Locks a hand-operated lift: a spring holds it in a hole of a fixed rack, and a push button frees it. All distances run along its axis from the sleeve's front face, forward positive.

- Rack: 3 mm plate from −12 to −9, with 8.4 mm holes joined by a 5.8 mm slot. A groove 10 mm wide lies behind it, to −17.5.
- Sleeve: wall from −3 to 0, with an 8.2 mm hole.
- Handle: an inner wall from 109 to 112, with a 5.4 mm hole, stops the pin's forward motion.
- Button: acetal; its 4.91 mm bore, closed at 137, is pressed on over a diamond knurl on the pin.
- Return spring: 7.4 mm inside, between 112 and 127, pushing forward with 17 to 27 N.
- Travel: 4 mm backward frees the lift.
- Load: 140 N across the axis at the rack (80 N of raised parts, 60 N from a hand, gas spring failed).
- Solvent vapour; no lubrication.
- Yearly need: 2,000.

Locking and freeing with one straight push needs a head that fills the rack's hole and a neck that passes its slot. The head is 8 mm, 0.2 mm free all round. The neck is 5 mm, 0.4 mm free at each side. Pushed back 4 mm, the head lies 0.5 mm behind the rack and the neck spans the plate.

The head's front narrows to 6 mm over 1 mm, so it finds the next hole by itself, but it is still too wide for the slot.

The neck is the weakest section. With the load 6.75 mm from its supported end, 140 × 6.75 / 12.3 mm³ gives 77 MPa, well below the yield of 303, about 200 MPa. This free-cutting stainless steel suits a part made wholly on the lathe.

The 8 mm shank fills the sleeve's hole in both positions. At 109 mm it steps down to 5 mm, and this shoulder rests on the handle's wall. The thin end passes through the spring and presses into the button. Smooth, it would hold there by 0.09 mm of interference alone. A moulded bore 0.05 mm too wide would leave 0.04 mm of that, and acetal creeps, while the spring always pushes the button off the pin with at least 17 N. So the end has a diamond knurl of 0.5 mm pitch from 130 to 136 mm, rolled on the same lathe. Its crests measure 5.2 to 5.3 mm across: they bite about 0.15 to 0.2 mm into the bore at each side, and still pass the handle's 5.4 mm hole. The program draws the knurl plain, at its mean diameter of 5 mm.

CAD program (build123d, mm):

```python
"""Lock pin."""

from math import acos, sin, tan
from build123d import *

COLUMN_FRONT = -41
POST_FRONT = -29
HANDLE_L = 132
BUTTON_OUT = 7
SEAT = 112
PIN_D = 8
PIN_NECK = 5
PIN_TIP = 5  # diamond knurl, pitch 0.5, from z = 130 to 136, 5.2 to 5.3 across its crests; drawn at its mean diameter
RACK_T = 3
FACING = Rot(90, 0, 0)


def spans(points):
    """A profile as lines (a, b) and arcs (a, middle, b), with its corners rounded."""
    out, last = [], None
    for k, p in enumerate(points):
        here = Vector(*p[:2])
        if len(p) == 3:
            a, b = ((Vector(*points[i % len(points)][:2]) - here).normalized() for i in (k - 1, k + 1))
            half = acos(a.dot(b)) / 2
            start, end = here + a * (p[2] / tan(half)), here + b * (p[2] / tan(half))
            out += [(last, start)] * (last is not None) + [(start, here + (a + b).normalized() * (p[2] / sin(half) - p[2]), end)]
            last = end
        else:
            out += [(last, Vector(*p[2:]), here) if len(p) == 4 else (last, here)] * (last is not None)
            last = here
    return [s for s in out if (s[0] - s[-1]).length > 1e-6]


def outline(points):
    runs = spans(points)
    runs += [(runs[-1][-1], runs[0][0])] * ((runs[-1][-1] - runs[0][0]).length > 1e-6)
    face = Face(Wire([Edge.make_line(*s) if len(s) == 2 else Edge.make_three_point_arc(*s) for s in runs]))
    return face if face.normal_at().Z > 0 else -face


def turn(profile, mode=Mode.ADD, at=Location()):
    """Revolves a closed profile about z."""
    return add(at * Solid.revolve(FACING * outline(profile), 360, Axis.Z), mode=mode)


BUTTON_TOP = HANDLE_L + BUTTON_OUT
PIN_HEAD = COLUMN_FRONT - POST_FRONT + RACK_T  # the rack's front, from the sleeve's front face (z = 0)
LOCK_PIN = [(0, PIN_HEAD - 3.5), (3.5, PIN_HEAD - 3.5), (PIN_D / 2, PIN_HEAD - 3), (PIN_D / 2, PIN_HEAD - 0.5), (3, PIN_HEAD + 0.5), (PIN_NECK / 2, PIN_HEAD + 0.5), (PIN_NECK / 2, PIN_HEAD + 5),
            (PIN_D / 2, PIN_HEAD + 5), (PIN_D / 2, SEAT - 3), (PIN_TIP / 2, SEAT - 3), (PIN_TIP / 2, BUTTON_TOP - 2.5), (2, BUTTON_TOP - 2), (0, BUTTON_TOP - 2)]
profile = LOCK_PIN

with BuildPart() as piece:
    turn(profile)

result = piece.part
```
